Fifty a year, five per gripper. The part carries a sliding clamp finger at the right-hand end of a profile bar, seen from above and looking outward.

Datum: the bar's end, on the middle of its top face; u runs outward, v to the right beyond the end. The bar is 40 mm wide, with an 8.1 mm slot for M8 nuts along u = 0.

On top stand:
- an air cylinder, 20 mm wide along v = -5, from u = -58 to 42, tapped M5 from below at u = -45 and 28
- a riser with a rail carriage, M4 from below at u = -22 and 4, v = 20 and 46
- a riser with a rail clamp, M4 from below at u = -56, v = 22 and 44

The finger grips with 181 N along u at v = 33, and carries 3 kg. A work rim passes 2 mm under the bar's top plane, beyond u = 20. On some bars the part slides over a beam that is flush with the bar, inward of u = -23.

The grip acts 33 mm beyond the bar's end, while the fixing can only lie on the bar. That twists the plate with 181 N x 0.0525 m = 9.5 Nm about its two screws. A tongue, 8 mm wide and 38 long, sits in the bar's slot and stops the twist, which screws in 9 mm holes would only resist by friction.

The cylinder covers part of the bar, so one M8 screw is sunk 4.6 mm beneath it, at v = -10. The other stands free at v = -29.

A thickness of 10 mm keeps every screw head on the underside above the bar's top plane: the M4 heads seat 4.4 mm up and the M5 heads 7 mm, clear of rim and beam. Inward of u = -20 the underside is relieved by 2 mm to clear the beam. The outline, 112 x 93 mm, follows what stands on it, with two corners cut off at the bar.

Tongue, relief and counterbores lie below and the sunk screw above, so it is milled from 6061-T6 plate in two set-ups, then anodised.

CAD program (FreeCAD, mm):

```python
"""Right base plate. X is u and Y is -v; the bar's top face is z = 0."""

import FreeCAD as App
import Part
from FreeCAD import Vector

PROFILE_W = 40
FACE = PROFILE_W / 2  # from the middle to a broad face
CLEAR = {4: 4.5, 5: 5.5, 6: 6.6, 8: 9, 10: 11}  # clearance holes
BORE = {4: 8, 5: 10, 6: 11, 8: 15}  # counterbores
ARM_V, TWIN_V = 33, -5
BASE_U, BASE_V, BASE_T, BASE_CHAMFER, BASE_RELIEF = (-74, 38), (-39, 54), 10, 15, 2
BASE_SCREW_V, BASE_SUNK_V = -29, -10  # the second screw lies under the cylinder
TONGUE_W, TONGUE_H, TONGUE_END = 8, 2.5, -1  # in the bar's slot
BASE_SINK = {4: 4.4, 5: 7, 8: 4.6}
TWIN_U = -58
TWIN_FEET = (13, 86)
CARRIAGE_HOLES = 26
CARRIAGE_U = -9
LOCK_U = -56
LOCK_HOLES = 22
CARRIAGE_GRID = [(a * CARRIAGE_HOLES / 2, b * CARRIAGE_HOLES / 2) for a in (-1, 1) for b in (-1, 1)]
LOCK_GRID = [(0, s * LOCK_HOLES / 2) for s in (-1, 1)]
BASE_M4 = [(u + a, ARM_V + b) for u, grid in ((CARRIAGE_U, CARRIAGE_GRID), (LOCK_U, LOCK_GRID)) for a, b in grid]
BASE_M5 = [(TWIN_U + x, TWIN_V) for x in TWIN_FEET]
UP, DOWN = Vector(0, 0, 1), Vector(0, 0, -1)


def base_outline(hand):
    (u0, u1), (v0, v1), c = BASE_U, BASE_V, BASE_CHAMFER
    corners = [(u0 + c, v0), (u1 - c, v0), (u1, v0 + c), (u1, v1), (u0, v1), (u0, v0 + c)]
    points = [Vector(u, hand * v, 0) for u, v in corners][::hand]
    return Part.Face(Part.makePolygon(points + points[:1]))


def counterbore_hole(d, point, direction):
    hole = Part.makeCylinder(CLEAR[d] / 2, 2 * BASE_T, point, direction)
    return hole.fuse(Part.makeCylinder(BORE[d] / 2, BASE_SINK[d], point, direction))


hand = -1

base = base_outline(hand).extrude(Vector(0, 0, BASE_T))

# clears the beam that it slides over
relief = Part.makeBox(-BASE_U[0], 4 * BASE_V[1], BASE_RELIEF, Vector(-FACE + BASE_U[0], -2 * BASE_V[1], 0))
base = base.cut(relief)

for d, spots in ((4, BASE_M4), (5, BASE_M5)):
    for u, v in spots:
        base = base.cut(counterbore_hole(d, Vector(u, hand * v, 0), UP))

tongue_l = TONGUE_END - BASE_V[0]
tongue_y = hand * (BASE_V[0] + TONGUE_END) / 2
tongue = Part.makeBox(TONGUE_W, tongue_l, TONGUE_H, Vector(-TONGUE_W / 2, tongue_y - tongue_l / 2, -TONGUE_H))
base = base.fuse(tongue).removeSplitter()

base = base.cut(Part.makeCylinder(CLEAR[8] / 2, 4 * BASE_T, Vector(0, hand * BASE_SCREW_V, -2 * BASE_T)))
base = base.cut(counterbore_hole(8, Vector(0, hand * BASE_SUNK_V, BASE_T), DOWN))

result = base.removeSplitter()
Part.show(result)
```
